- Sits on each end of a motor's stator stack, carries the coils' end turns, and clocks the end cap to the teeth. Datum: the stack's end face.
- Six teeth, 7.5 mm wide, every 60° from 30°; winding window 15.6 to 21.3 mm from the axis; slots 2.8 mm wide at the 29 mm bore.
- Each tooth takes 13 turns of 1.2 mm wire, four layers deep, pulled tight.
- Peg holes in the stack: 2 mm, at 24.75 mm radius, 90°, and at 24 mm, 270°.
- Four tie screws, 2.7 mm thick, on a 49.5 mm circle, every 90° from 45°. Their thread is 3 mm thick and lies beside the part at one end of the motor.
- Cap: 54 mm inside, with a keyway at 90°, 2.6 mm wide and 28.8 mm out. The keyway starts 0.3 mm from the stack at one end of the motor and 4 mm at the other; its floor is 8 mm away at the nearest.
- Up to about 120 °C, varnished. 3,000 a year.

One moulding serves both ends. Glass-filled PA6 stands the wire's pull and the heat, and 3,000 a year carry a small mould.

A 1.5 mm plate repeats the stack's slots. Over each tooth its flanks are rounded to 0.8 mm, so the tight first layer bends over plastic and not over an edge. Walls hold the coil on its tooth: 5.2 mm high toward the rotor, where the end turns lie at most three high, and 7 mm high at the back, where they lie deeper. The back wall is open for 10.5 mm behind each tooth.

The key is 2.5 mm wide and 7 mm high. It reaches 3 mm into the farther keyway and stays 1 mm off the nearest floor.

Two 1.8 mm pegs locate the part. Their unlike radii were to allow one position only, so that the keys at both ends of the motor line up, but as drawn they don't: the pegs are 48.75 mm apart either way round, so the part also goes on half a turn out, with its key at 270° and its slots 0.75 mm off the stack's. Before it is made, the peg at 24 mm must grow to 2.3 mm and its hole in the stack to 2.5 mm; that peg then can't enter the other, 2 mm hole. Notches of 4.5 mm clear the tie screws, and the walls have half a degree of draft.

The model, in build123d:

```python
"""End insulator. z = 0 lies on the stack."""

import math
from build123d import *

KEY_W = 2.5
KEY_FROM_R = 23.5
KEY_TO_R = 28.2
KEY_ANGLE = 90
LEAD_IN = 0.3
TIE_PCD = 49.5
TIE_COUNT = 4
TIE_START = 45
STATOR_BORE = 29
TEETH, FIRST_TOOTH, TOOTH_W, MOUTH_W = 6, 30, 7.5, 2.8
SHOE_R, YOKE_R = 15.6, 21.3  # the winding window, along a tooth
SLOT_FILLET, SLOT_BACK_FILLET, TIP_FILLET = 0.5, 3, 0.3
PEG_D, PEG_L, PEG_PLAY, PEG_RS = 2, 2.5, 0.2, (24.75, -24)  # the minus puts the second peg opposite the key
INSULATOR_D, INSULATOR_T, INSULATOR_H, INSULATOR_FILLET = 52.5, 1.5, 7, 0.8
FLANGE_T, FLANGE_W, FLANGE_H, WALL_GAP = 1, 13, 5.2, 10.5  # the walls that keep a coil on its tooth
NOTCH_D = 4.5  # round a tie screw
DRAFT = 0.5
TOOTH_ANGLE = 360 / TEETH
FROM_TOP = (Align.CENTER, Align.CENTER, Align.MAX)


def polar(r, angle, z=0):
    return Vector(r * math.cos(math.radians(angle)), r * math.sin(math.radians(angle)), z)


def turned(point, angle):
    return Vector(point).rotate(Axis.Z, angle)


def outline(corners):
    """A face through corners (x, y, fillet radius)."""
    with BuildSketch(mode=Mode.PRIVATE) as sketch:
        with BuildLine():
            Polyline([corner[:2] for corner in corners], close=True)
        make_face()
        for x, y, radius in corners:
            if radius:
                fillet(sketch.vertices().sort_by_distance((x, y, 0))[0], radius)
    return sketch.sketch


def slot_corners(side):
    """Corners round the slot that lies along +x, from those of one side, which are given along and across their tooth."""
    half = [(*tuple(turned((u, v), -TOOTH_ANGLE / 2))[:2], radius) for u, v, radius in side]
    return half + [(x, -y, radius) for x, y, radius in reversed(half) if abs(y) > 1e-6]


def across_to_mouth(u, offset=0):
    """How far across a tooth, at u along it, a line lies that runs offset beside the middle of the slot."""
    half = math.radians(TOOTH_ANGLE / 2)
    return u * math.tan(half) - offset / math.cos(half)


def slot_wall(inset, lip_end):
    """One side of a slot's wall, moved inward by inset, from under the shoe to the middle of the yoke."""
    shoe, yoke, flank = SHOE_R + inset, YOKE_R - inset, TOOTH_W / 2 + inset
    return [(shoe, lip_end, 0), (shoe, flank, SLOT_FILLET - inset), (yoke, flank, SLOT_FILLET - inset),
            (yoke, across_to_mouth(yoke), SLOT_BACK_FILLET - inset)]


def slot_punch():
    """A slot with its mouth, which runs on into the bore."""
    start, tip = STATOR_BORE / 2 - MOUTH_W, across_to_mouth(SHOE_R, MOUTH_W / 2)
    return slot_corners([(start, across_to_mouth(start, MOUTH_W / 2), SLOT_FILLET), (SHOE_R, tip, TIP_FILLET), *slot_wall(0, tip)[1:]])


slot = outline(slot_punch())
back = YOKE_R + FLANGE_T
inner = slot_corners([(YOKE_R, WALL_GAP / 2, 0), (YOKE_R, across_to_mouth(YOKE_R), SLOT_BACK_FILLET)])
outer = slot_corners([(back, WALL_GAP / 2, 0), (back, across_to_mouth(back), SLOT_BACK_FILLET + FLANGE_T)])
wall = outline(outer + inner[::-1])
with BuildPart() as insulator:
    with BuildSketch():
        Circle(INSULATOR_D / 2)
        Circle(STATOR_BORE / 2, mode=Mode.SUBTRACT)
        with PolarLocations(0, TEETH, FIRST_TOOTH - TOOTH_ANGLE / 2):
            add(slot, mode=Mode.SUBTRACT)
        with PolarLocations(TIE_PCD / 2 + NOTCH_D / 2, TIE_COUNT, TIE_START):
            SlotOverall(2 * NOTCH_D - PEG_D / 2, NOTCH_D, mode=Mode.SUBTRACT)
    extrude(amount=INSULATOR_T)
    # The wire bends over a rounded edge on each flank of a tooth
    with BuildSketch(Plane.YZ.offset(SHOE_R + SLOT_FILLET)):
        with Locations((0, INSULATOR_T)):
            Rectangle(TOOTH_W, 2 * INSULATOR_FILLET)
        RectangleRounded(TOOTH_W, 2 * INSULATOR_T, INSULATOR_FILLET, mode=Mode.SUBTRACT)
    rounding = extrude(amount=YOKE_R - SHOE_R - 2 * SLOT_FILLET, mode=Mode.PRIVATE)
    with PolarLocations(0, TEETH, FIRST_TOOTH):
        add(rounding, mode=Mode.SUBTRACT)
    with BuildSketch(Plane.XY.offset(INSULATOR_T)), PolarLocations(SHOE_R - FLANGE_T / 2, TEETH, FIRST_TOOTH):
        Rectangle(FLANGE_T, FLANGE_W)
    extrude(amount=FLANGE_H - INSULATOR_T, taper=DRAFT)
    with BuildSketch(Plane.XY.offset(INSULATOR_T)), PolarLocations(0, TEETH, FIRST_TOOTH - TOOTH_ANGLE / 2):
        add(wall)
    extrude(amount=INSULATOR_H - INSULATOR_T, taper=DRAFT)
    with BuildSketch(), Locations(polar((KEY_FROM_R + KEY_TO_R) / 2, KEY_ANGLE)):
        RectangleRounded(KEY_TO_R - KEY_FROM_R, KEY_W, SLOT_FILLET, KEY_ANGLE)
    extrude(amount=INSULATOR_H, taper=DRAFT)
    chamfer(insulator.faces().filter_by(Plane.XY).group_by(Axis.Z)[-1].sort_by(Axis.Y)[-1].edges(), LEAD_IN)
    with Locations([polar(r, KEY_ANGLE) for r in PEG_RS]):
        Cylinder((PEG_D - PEG_PLAY) / 2, PEG_L, align=FROM_TOP)
    chamfer(insulator.edges().group_by(Axis.Z)[0], LEAD_IN)

result = insulator.part
```
